When a lineman slams an outdoor fuse shut with a hookstick, its brass nose needs a firm stop. This part is that stop, and stands between two sprung contact jaws.

- The nose's tip is 7 mm wide. It must stop 62 mm in front of the terminal's face.
- The post is fixed through a copper terminal and a steel saddle, together 6.1 mm thick, with a 6.6 mm hole. The blow must reach the saddle without denting the copper.
- Behind the saddle there is 11 mm of room before the porcelain.
- The jaws' inner faces are 10 mm apart with the nose in. With it out, each may close by only 1 mm, pressing with about 28 N.
- At their roots the jaws leave a 13 mm circle over the first 2 mm.
- Rain, and -40 to +45 °C.
- 20,000 a year.

The post is 8 mm in diameter because the jaws stand 10 mm apart. When the nose leaves, each jaw closes by 1 mm and rests on the post's side, still open enough to take the nose again.

It reaches 62 mm from the terminal, where the nose's tip meets its flat end.

A collar, 12 mm across and 2 mm thick, passes the blow into the terminal. Around the 6.6 mm hole it bears on 79 mm². The bare 8 mm post would have 16 mm² and could dent the copper. The collar also keeps the blow off the thread, and it fits the 13 mm circle between the jaws' roots.

The M6 stud is 15 mm long. It stands 8.9 mm out behind the saddle, enough for a spring washer and nut, and stays 2 mm short of the porcelain.

Cold heading extrudes the stud and upsets the collar from wire with no turning waste, and the thread is then rolled. 304 stainless needs no plating that the jaws could rub off.

The part in CadQuery (millimetres):

```python
"""Stop post."""

import cadquery as cq

PLATE = 3.04
SADDLE_X = 45
STRAP_X = SADDLE_X + PLATE
POST_D, POST_END, COLLAR_D, COLLAR_T, POST_STUD_L, POST_THREAD, POST_SHANK_D = 8, 110, 12, 2, 15, 11, 5.35

# Takes the closing blow straight to the saddle; the open jaws rest on its sides
post = (
    cq.Workplane("XY")
    .circle(POST_D / 2)
    .extrude(POST_END - STRAP_X)
    .faces(">Z")
    .edges()
    .chamfer(0.3)
)
collar = cq.Workplane("XY").circle(COLLAR_D / 2).extrude(COLLAR_T)
shank = cq.Workplane("XY").circle(POST_SHANK_D / 2).extrude(-POST_STUD_L)
thread = cq.Workplane("XY").workplane(offset=-POST_STUD_L).circle(6 / 2).extrude(POST_THREAD)

result = post.union(collar).union(shank).union(thread)
```
